This is the shin of a prosthetic knee, 4,000 a year, in rain and sweat; toe-off bends it with 173 N m. From the knee axis at mid-width (y rearward, z up), it holds needle bearings 16 mm in diameter at x = ±20 to 30, beside a rotating head; an 8 mm damper pin at z = −188 through a 24 mm wide eye, with 8 kN; two 6 mm stop pins at (y, z) = (−19.7, −9.9) and (−14.5, −16.5); and a 34 mm tube from below up to z = −215, with strain gauges that start at −259. It also carries an electronics tray on M3 screws at y = −27, z = −84.5 and −164, an M7 × 0.5 charging socket from above at y = −38, a 27 mm angle-sensor board at x = 32.5 on M2 screws at (0, 11) and (10.2, −4), and a cap whose 5 mm catches sit at (5, −42) and (20, −88).

A hollow shin with cheeks, bosses and a curved front would waste most of a billet, so it is investment cast in A356 and heat-treated to T6. The hollow opens to the rear, which lets the tool draw and the damper enter. Both pivots are bored in line in one set-up.

The front wall is 2 mm and thickens toward the floor; the upper sides thicken to 4. The floor is 7 mm. Pads beside the damper's eye run down to that floor, so the pin's 8 kN doesn't bend the thin front.

The neck is the tube clamp itself: a 34 mm seat 41 mm deep, slit 2.5 mm at the rear and closed by two M5 screws. It ends at z = −256, clear of the gauges. As a 49/34 mm ring above the slit it sees about 20 MPa at 173 N m, before the fillet's stress rise.

The weak place is the 2.4 mm between the stop pins, which needs a cyclic test.

The model, in build123d:

```python
"""Frame."""

import functools
from math import asin, cos, degrees, hypot, radians, sin
from build123d import *

SIDES = (-1, 1)
KNEE_RANGE = 125
TUBE_D = 34  # trade 34 mm tube
HEAD_TOP = 24
LEVER, LEVER_ANGLE = 28, 36  # dead centre at 126 degrees
BEARING_D = 16
BEARING_SEAT = BEARING_D - 0.025  # 16 R6, as a drawn cup HN1210 needs in light metal
PIVOT_Z = -188
PIN_D = 8
FRAME_ROWS = ((-219, 29.5, 29.5, 15, 4), (-188, 31, 33, 16, 4.2), (-150, 32.5, 37, 17, 4.5), (-90, 35, 42, 19, 5), (-20, 35, 45, 19, 5), (16, 35, 45, 19, 5))
FRAME_TOP, FRAME_END, FRAME_HALF, FRAME_WALL, FRAME_FLOOR = 16, -219, 35, 2, 7
FRAME_SIDE = ((-60, 16), (16, 16, 15.9), (16, -14, 30), (12, -40, 40), (32, -92, 50), (31, -150, 80), (17, FRAME_END + FRAME_FLOOR, 8), (40, FRAME_END + FRAME_FLOOR),
              (40, -220), (-60, -220))  # rear edge
FRAME_TAPER = ((60, FRAME_END), (92, -145), (120, FRAME_TOP))  # the rear corners run in toward the neck
FOOT_WALL, FOOT_FRONT, FOOT_BLEND = ((23, -212), (31, -152)), ((-25, -212), (-36, -165)), 2.5  # the walls thicken toward the floor, and the sides toward the waist
CHEEK_X, CHEEK_FACED, CAST_STOCK = 20, -13, 0.6
PAD_X, PAD_R, PAD_FOOT_X, PIN_SEAT_X, PIN_SEAT_D = 12.5, 8, 15, 29.5, 14  # the lower pivot's pads stand on the floor
LEDGE_Y, LEDGE_TOP, LEDGE_LOW = (-32.5, -28), -7, -17.5  # roof of the electronics
STOP_PIN_D = 6
STOP_PIN_R = 22
STOP_PIN_SPREAD = 11
STOP_BOSS_R = 6.5
DOWEL_TIGHT = 0.02
PORT_Y = -38
PORT_BOSS = (14, -32)
PORT_THREAD = 7
PORT_PITCH = 0.5
SENSOR_X, SENSOR_D, SENSOR_TAIL, SENSOR_SCREWS = 32.5, 28, (12, -19, -24), ((0, 11), (10.2, -4))
NECK_D, NECK_END_D, NECK_END, NECK_R, FLOOR_BORE = 49, 45, -256, 2.5, 29
CATCHES = ((5, -42), (20, -88))
CATCH_D = 5
CARRIER_Y = -27
CARRIER_SCREW_Z = (-84.5, -164)
CLAMP_D, CLAMP_FLANK, CLAMP_LUG_Z, CLAMP_SLIT, SLIT_END, SLIT_END_D = 52, ((22, 2), (19, 27)), (-231, -226), 2.5, -229, 5  # the frame's neck is the clamp
CLAMP_SCREW_Y, CLAMP_SCREW_Z, CLAMP_SEAT_X, CLAMP_SEAT_D = 21, (-249, -237), 7, 9  # two M5 at 5 N m


def polar(r, angle):
    return r * cos(radians(angle)), r * sin(radians(angle))


LUG = polar(LEVER, LEVER_ANGLE)
LUG_OUT = HEAD_TOP - LUG[1]
LUG_FLANK = LEVER_ANGLE - degrees(asin(LUG_OUT / LEVER))  # the face under the lugs points at the knee axis
STOP_PINS = [polar(STOP_PIN_R, (LUG_FLANK - KNEE_RANGE - 180) / 2 + s * STOP_PIN_SPREAD) for s in SIDES]
STOP_BOSS = (STOP_PINS[1][0] + STOP_BOSS_R, STOP_PINS[1][1] - STOP_BOSS_R)
CLAMP_TOP = FRAME_END + FRAME_FLOOR
TUBE_TOP = CLAMP_TOP - 3
UP = (Align.CENTER, Align.CENTER, Align.MIN)
X, Y, Z = Vector(1, 0, 0), Vector(0, 1, 0), Vector(0, 0, 1)


def turned(profile, mode=Mode.ADD, at=Plane.XY):
    """Revolves (diameter, z) points about Z; a third number is the radius of the arc that leads to the point."""
    with BuildSketch(Plane(at.origin, at.x_dir, -at.y_dir)) as half:
        with BuildLine():
            points = [(0, profile[0][1]), *profile, (0, profile[-1][1]), (0, profile[0][1])]
            for a, b in zip(points, points[1:]):
                ends = (a[0] / 2, a[1]), (b[0] / 2, b[1])
                if len(b) > 2:
                    RadiusArc(*ends, b[2])
                elif ends[0] != ends[1]:
                    Line(*ends)
        make_face()
    revolve(half.sketch, Axis(at.origin, at.z_dir), mode=mode)


def outline(corners, plane=Plane.XY):
    """A polygon; a third number rounds that corner."""
    with BuildSketch() as sketch:
        with BuildLine():
            Polyline(*[c[:2] for c in corners], close=True)
        make_face()
        for c in corners:
            if len(c) > 2:
                fillet(sketch.vertices().sort_by_distance((c[0], c[1], 0))[0], c[2])
    return plane * sketch.face()


def across(corners, half=120, mode=Mode.INTERSECT):
    """Extrudes a side view to both sides."""
    return extrude(outline(corners, Plane.YZ.offset(-half)), 2 * half, dir=X, mode=mode)


def block(x, y, z, mode=Mode.ADD):
    with Locations((min(x), min(y), min(z))):
        Box(abs(x[1] - x[0]), abs(y[1] - y[0]), abs(z[1] - z[0]), align=Align.MIN, mode=mode)


def peg(at, along, d, length, mode=Mode.ADD):
    with Locations(Plane(at, z_dir=along)):
        Cylinder(d / 2, length, align=UP, mode=mode)


def hole(at, along, d, depth, **more):
    """A drilled hole, deep to its full diameter; more: tap, tap_depth, pitch, ream, countersink, flat."""
    return dict(at=tuple(at), along=tuple(along), d=d, depth=depth, **more)


def drilled(holes):
    for h in holes:
        at, d = Plane(h["at"], z_dir=h["along"]), h.get("ream", h["d"])
        turned([(d, 0), (d, h["depth"]), (h["d"], h["depth"]), (0, h["depth"] + (0 if "flat" in h else 0.3 * h["d"]))], Mode.SUBTRACT, at)
        if "tap" in h:
            peg(h["at"], h["along"], h["tap"], h["tap_depth"], Mode.SUBTRACT)
        if "countersink" in h:
            turned([(h["countersink"] + 2, -1), (0, h["countersink"] / 2)], Mode.SUBTRACT, at)


def even(rows, count):
    """Rows at even steps, on curves that pass through the given ones without overshoot."""
    steps = [hypot(b[0] - a[0], max(abs(v - u) for u, v in zip(a[1:5], b[1:5]))) for a, b in zip(rows, rows[1:])]
    rates = [[(v - u) / h for u, v in zip(a, b)] for a, b, h in zip(rows, rows[1:], steps)]
    slopes = [rates[0], *([2 * p * q / (p + q) if p * q > 0 else 0 for p, q in zip(a, b)] for a, b in zip(rates, rates[1:])), rates[-1]]
    out = []
    for i in range(count):
        s, k = i * sum(steps) / (count - 1), 0
        while k < len(steps) - 1 and s > steps[k]:
            s, k = s - steps[k], k + 1
        t, h = s / steps[k], steps[k]
        out.append([(1 + 2 * t) * (1 - t) ** 2 * a + t * (1 - t) ** 2 * h * p + t * t * (3 - 2 * t) * b + t * t * (t - 1) * h * q
                    for a, b, p, q in zip(rows[k], rows[k + 1], slopes[k], slopes[k + 1])])
    return out


def channel(z, half, depth, crown, rise, inset=0, back=45):
    """The shin's section: flat sides, curved flanks and a crowned front."""
    side, cx, cy = half - inset, crown - 0.58 * inset, rise - depth + 0.82 * inset
    with BuildLine() as line:
        Polyline((-side, 0, z), (-side, back, z), (side, back, z), (side, 0, z))
        TangentArc((side, 0, z), (cx, cy, z), tangent=-Y)
        ThreePointArc((cx, cy, z), (0, inset - depth, z), (-cx, cy, z))
        TangentArc((-side, 0, z), (-cx, cy, z), tangent=-Y)
    return line.wire()


@functools.cache
def shin(rows, inset=0, back=45):
    return Solid.make_loft([channel(*row, inset, back) for row in even(rows, 12)])


PORT_HOLE = hole((0, PORT_Y, FRAME_TOP), -Z, PORT_THREAD - PORT_PITCH, FRAME_TOP - LEDGE_LOW + 2, tap=PORT_THREAD, pitch=PORT_PITCH, tap_depth=10)
SENSOR_HOLES = [hole((SENSOR_X, y, z), -X, 1.6, 6.5, tap=2, tap_depth=5) for y, z in SENSOR_SCREWS]
CARRIER_HOLES = [hole((0, CARRIER_Y, z), -Y, 2.5, 6.2, tap=3, tap_depth=5) for z in CARRIER_SCREW_Z]
CLAMP_HOLES = [h for z in CLAMP_SCREW_Z for h in (hole((CLAMP_SEAT_X, CLAMP_SCREW_Y, z), -X, 5.5, CLAMP_SEAT_X, flat=True), hole((0, CLAMP_SCREW_Y, z), -X, 4.2, 23, tap=5, tap_depth=20))]
SLIT_HOLE = hole((0, CLAMP_D / 2, SLIT_END), -Y, SLIT_END_D, (CLAMP_D - TUBE_D) / 2 + 1)


@functools.cache
def frame_blank():
    """The frame's outside, before it is hollowed."""
    with BuildPart() as lug:
        turned([(CLAMP_D, NECK_END), (CLAMP_D, CLAMP_LUG_Z[0]), (NECK_END_D, CLAMP_LUG_Z[1])])
        flanks = outline([(s * x, y) for s in SIDES for x, y in CLAMP_FLANK[::s]], Plane.XY.offset(NECK_END))  # they run out into the neck
        extrude(flanks, FRAME_END - NECK_END, dir=Z, mode=Mode.INTERSECT)
    with BuildPart() as blank:
        add(shin(FRAME_ROWS))
        across(FRAME_SIDE)
        turned(FRAME_TAPER, Mode.INTERSECT)
        turned([(NECK_END_D, NECK_END), (NECK_D, CLAMP_LUG_Z[1]), (NECK_D, FRAME_END - NECK_R), (NECK_D + 2 * NECK_R, FRAME_END, NECK_R)])
        add(lug.part)
    return blank.part


@functools.cache
def frame_room():
    """The hollow, which draws out to the rear, less cheeks, ledge, pads and bosses"""
    (low, high), (toe, brow), (y, z) = FOOT_WALL, FOOT_FRONT, STOP_BOSS
    side = [(*low, FOOT_BLEND), high, (high[0], 20)]
    foot = ((PAD_X, PIVOT_Z), (PAD_X, PIVOT_Z - PAD_R), (PAD_FOOT_X, CLAMP_TOP), (FRAME_HALF, FRAME_END), (FRAME_HALF, PIVOT_Z))
    with BuildPart() as feet:  # they take the damper's force down to the floor, and blend into it behind
        for s in SIDES:
            extrude(outline([(s * x, level) for x, level in foot], Plane.XZ), 60, both=True)
        across(((-60, PIVOT_Z), (PAD_R, PIVOT_Z), (PAD_R, CLAMP_TOP, PAD_R), (60, CLAMP_TOP), (60, FRAME_END), (-60, FRAME_END)))
    with BuildPart() as room:
        add(shin(FRAME_ROWS, FRAME_WALL, 50))
        extrude(outline([*side, *[(-x, *rest) for x, *rest in side[::-1]]], Plane.XZ), 60, both=True, mode=Mode.INTERSECT)
        across(((*toe, FOOT_BLEND), brow, (-60, brow[1] + 50), (-60, 20), (60, 20), (60, CLAMP_TOP)))
        for s in SIDES:
            for x, level, r in ((CHEEK_X - CAST_STOCK, 0, -LEDGE_LOW), (PAD_X, PIVOT_Z, PAD_R)):
                with BuildSketch(Plane.YZ.offset(s * x)):
                    with Locations((-30, level)):
                        SlotCenterToCenter(60, 2 * r)
                extrude(amount=s * 30, mode=Mode.SUBTRACT)
            boss = ((-60, 0), (y, 0), (y, z, STOP_BOSS_R), (-60, z))
            extrude(outline(boss, Plane.YZ.offset(s * (CHEEK_X - CAST_STOCK))), 30, dir=X * s, mode=Mode.SUBTRACT)
        add(feet.part, mode=Mode.SUBTRACT)
        across(((-60, LEDGE_TOP), *zip(LEDGE_Y, (LEDGE_TOP, LEDGE_LOW)), (-60, LEDGE_LOW)), 30, Mode.SUBTRACT)
        block((-PORT_BOSS[0] / 2, PORT_BOSS[0] / 2), (-60, PORT_BOSS[1]), (LEDGE_TOP, 20), Mode.SUBTRACT)
        for level in CARRIER_SCREW_Z:
            peg((0, CARRIER_Y, level), -Y, 8, 30, Mode.SUBTRACT)
    return room.part


with BuildPart() as frame:
    add(frame_blank())
    add(frame_room(), mode=Mode.SUBTRACT)
    block((-CHEEK_X, CHEEK_X), (CHEEK_FACED, 30), (-25, 20), Mode.SUBTRACT)
    turned([(TUBE_D + 1, NECK_END), (TUBE_D, NECK_END + 0.5), (TUBE_D, TUBE_TOP), (FLOOR_BORE, TUBE_TOP), (FLOOR_BORE, CLAMP_TOP)], Mode.SUBTRACT)  # for the trade 34 mm tube
    block((-CLAMP_SLIT / 2, CLAMP_SLIT / 2), (0, CLAMP_D), (NECK_END, SLIT_END), Mode.SUBTRACT)
    for z in CLAMP_SCREW_Z:
        peg((CLAMP_SEAT_X, CLAMP_SCREW_Y, z), X, CLAMP_SEAT_D, 20, Mode.SUBTRACT)
    for (y, z), d in (((0, 0), BEARING_SEAT), ((0, PIVOT_Z), PIN_D), *((c, STOP_PIN_D - DOWEL_TIGHT) for c in STOP_PINS), *((c, CATCH_D) for c in CATCHES)):
        peg((-50, y, z), X, d, 100, Mode.SUBTRACT)
    for s in SIDES:
        turned([(BEARING_SEAT, -0.5), (BEARING_SEAT + 1, 0), (SENSOR_D, 0), (SENSOR_D, 9)], Mode.SUBTRACT, Plane((s * SENSOR_X, 0, 0), z_dir=X * s))
        turned([(PIN_D, -0.5), (PIN_D + 1, 0), (PIN_SEAT_D, 0), (PIN_SEAT_D, 9)], Mode.SUBTRACT, Plane((s * PIN_SEAT_X, 0, PIVOT_Z), z_dir=X * s))
    block((-40, -PIN_SEAT_X), (-30, 0), (PIVOT_Z - PIN_SEAT_D / 2, PIVOT_Z + PIN_SEAT_D / 2), Mode.SUBTRACT)  # the lower pin's clip slides in from the front
    with BuildSketch(Plane.YZ.offset(SENSOR_X - 5)):  # window for the angle sensor's plug
        with Locations((0, sum(SENSOR_TAIL[1:]) / 2)):
            SlotCenterToCenter(SENSOR_TAIL[1] - SENSOR_TAIL[2], SENSOR_TAIL[0], rotation=90)
    extrude(amount=12, mode=Mode.SUBTRACT)
    block((SENSOR_X, 40), (-SENSOR_TAIL[0] / 2, SENSOR_TAIL[0] / 2), (SENSOR_TAIL[1], 0), Mode.SUBTRACT)
    drilled([*SENSOR_HOLES, PORT_HOLE, *CARRIER_HOLES, *CLAMP_HOLES, SLIT_HOLE])

result = frame.part
```
